A distance laser looks out through the end face of a pallet shuttle, behind a red acrylic pane. The pane is glued on the flat sheet face and measures 53.4 x 22.4 mm, 2 mm thick. Pallet blocks and truck forks knock this spot, so it needs a guard that takes the blow before the pane does.

From the pane's centre, the end plate behind has M3 threads at 65 mm to each side. The face stays flat for 19 mm above the centre, then curves away; a rubber bumper begins 34 mm below and stands 18 mm proud. The nearest push button's rim is 123 mm to one side. The beam leaves and returns 15 mm either side of the centre and must not be clipped. Volume is 400 a year. It is in plain view, indoors, from 0 to 40 °C.

The guard only has to stand prouder than the pane and pass a knock to its two screws. A flat plate does that: 3 mm aluminium 5052, laser-cut, tumbled and anodised. It is 1 mm thicker than the pane, which therefore sits recessed.

The opening is 54 x 23 mm, leaving 0.3 mm round the pane, so the plate also frames its edge and leaves the whole pane clear for the beam.

Outside it is 150 x 36 mm with full round ends. The 18 mm half-height stays on the flat of the face, and the round ends leave no corner to catch a pallet. The M3 holes, 130 mm apart, are countersunk so no screw head stands out to be sheared.

The model, in OpenSCAD:

```openscad
// Laser guard.

$fn = 96;
eps = 0.01;

SCREW = 3;
CLEAR = 3.4;  // clearance hole, ISO 273
GUARD = [150, 36, 3];
GUARD_SCREW_PITCH = 130;
LASER_WINDOW = [54, 23];
WINDOW_RADIUS = 1;

module slot_overall(length, width) {
    hull()
        for (side = [-1, 1])
            translate([side * (length - width) / 2, 0])
                circle(d = width);
}

module rectangle_rounded(size, r) {
    offset(r = r)
        square([size[0] - 2 * r, size[1] - 2 * r], center = true);
}

// Through hole for ISO 10642 screws, down from z = 0.
module countersunk(d, clear, depth) {
    r = clear / 2;
    head = 1.12 * d;
    rotate_extrude()
        polygon([
            [0, -depth - eps],
            [r, -depth - eps],
            [r, r - head],
            [head + eps, eps],
            [0, eps]
        ]);
}

difference() {
    linear_extrude(height = GUARD[2])
        difference() {
            slot_overall(GUARD[0], GUARD[1]);
            rectangle_rounded(LASER_WINDOW, WINDOW_RADIUS);
        }
    for (side = [-1, 1])
        translate([side * GUARD_SCREW_PITCH / 2, 0, GUARD[2]])
            countersunk(SCREW, CLEAR, GUARD[2]);
}
```
